When the user presses an oven's door button, a plastic lever swings by about 20 degrees and lifts the latch. This part holds one end of the lever, and two are used in each oven (200,000 a year).

Datum: the back face of the oven's front plate, which is 0.8 mm steel.

- The lever's axis lies level, 15.2 mm behind the datum. A trunnion, 3.4 mm in diameter and 3 long, stands out from each end face; the end faces are 88 mm apart.
- At one end, the front plate is cut away from 4 mm outside the end face. At the other, the body's side wall begins 8 mm outside it.
- Between the end faces, the plate is free at this height.
- The lever goes in from behind, before the control panel covers the front.
- When the button is pressed hard, the worse-loaded end takes about 35 N rearward and 25 N downward.

There is no room for a foot outside the lever: 4 mm at one end, 8 at the other. So the foot turns inward, under the lever, where the plate is free. Since both feet turn inward, one part serves both ends, turned round.

It is a small angle of 1.5 mm galvanised steel, 12 mm wide. The upright leg has a 3.7 mm hole, 15.2 mm up, for the trunnion. The 35 N rearward pull on the leg, 11 mm from the first screw, and bend the foot there: 35 x 11 / (9.3 x 1.5² / 6) = 110 MPa, which the steel bears.

The foot is 28 mm long, with two 2.7 mm pilot holes for screws driven from the front while that side is still open. Two screws keep it from turning, so the holes stay in line. The bearings are slipped over the trunnions first and then fixed, which traps the lever without clips.

A progressive die pierces, bends and parts it, and tumbling rounds the edges.

CAD program (CadQuery, mm):

```python
"""Lever bearing."""

import cadquery as cq

SHEET = 0.8
STIFF = 1.5
PLAY = 0.3
SMALL, MEDIUM, LARGE = 2.9, 3.5, 4.2  # tapping screws
PILOT = {SMALL: 2.2, MEDIUM: 2.7, LARGE: 3.3}  # plain holes in sheet, where the maker draws a collar round each
FRONT = 34
BEHIND = FRONT + SHEET
PIVOT_Y = 50
TRUNNION_D = 3.4

BEARING_HOLES = [(x, 0) for x in (12, 22)]

reach = PIVOT_Y - BEHIND
bend = 2 * STIFF  # outer radius of the bend

bearing = (
    cq.Workplane("XY")
    .moveTo(0, reach + 5.5)
    .lineTo(0, bend)
    .tangentArcPoint((bend, 0), relative=False)
    .lineTo(28, 0)
    .lineTo(28, STIFF)
    .lineTo(bend, STIFF)
    .tangentArcPoint((STIFF, bend), relative=False)
    .lineTo(STIFF, reach + 5.5)
    .close()
    .extrude(6, both=True)
)

trunnion_hole = (
    cq.Workplane("YZ")
    .center(reach, 0)
    .circle((TRUNNION_D + PLAY) / 2)
    .extrude(2 * STIFF, both=True)
)
screw_holes = (
    cq.Workplane("XZ")
    .pushPoints(BEARING_HOLES)
    .circle(PILOT[MEDIUM] / 2)
    .extrude(2 * STIFF, both=True)
)

result = bearing.cut(trunnion_hole).cut(screw_holes)
```
